A tool hose has to be led over a robot's forearm and out towards the wrist, so that its loop hangs free. This part is the mast that holds it up. Origin: on top of the mast's foot plate, at the middle of the upright; y towards the wrist.
- The foot is steel plate, 8 mm thick, and the mast is welded to it. Two 8 mm gussets, 125 mm high, support the upright on both sides.
- The tip is at y 398.
- An 8 mm steel plate that carries the hose clamp is welded along the mast's underside, at z 266, from y 305 to the tip. It runs on aslant down to the foot, where it is welded from y 67 to 94, and so braces the mast against pulls up, down, forward and back.
- The hose, 17 mm thick, is tied to the upright and to the overhang. It must not be chafed or kinked.
- Weight and swing of the hose pull with up to 200 N at the tip, in any direction.
- Water must stay out. 1,500 a year.

A round tube suits ties and has no edge to chafe the hose. Mild steel welds to the foot, gussets and clamp plate, so it is S235 tube, 32 by 3 mm, bent once and painted after welding.

With the underside at 266 mm, the overhang's centre line lies at 282. The upright turns into it through one 90° bend of 64 mm radius, twice the diameter, made over a mandrel so that the tube stays round. The straight part begins at y 64, well before the clamp plate's weld at 305.

The worst pull is sideways at the tip. At the foot, 200 N gives 56 N m of bending and 80 N m of twist, together about 50 MPa even without the gussets. The open end has a plain 26 mm bore that takes a stock plug.

The part in build123d (millimetres):

```python
"""Mast tube, placed as on the forearm: the brief's origin lies at (0, 618, 104) here."""

from build123d import *

MAST_Y, MAST_TOP, MAST_TIP, MAST_D, MAST_WALL, MAST_BEND = 618, 386, 1016, 32, 3, 64
MAST_SEAT, MAST_FOOT = Pos(0, 630, 96), (110, 170, 8)
MAST_ROOT = MAST_SEAT.position.Z + MAST_FOOT[2]

with BuildPart() as mast:
    with BuildLine():
        FilletPolyline((0, MAST_Y, MAST_ROOT), (0, MAST_Y, MAST_TOP), (0, MAST_TIP, MAST_TOP), radius=MAST_BEND)
    with BuildSketch(Plane((0, MAST_Y, MAST_ROOT))):
        Circle(MAST_D / 2)
        Circle(MAST_D / 2 - MAST_WALL, mode=Mode.SUBTRACT)
    sweep()

result = mast.part
```
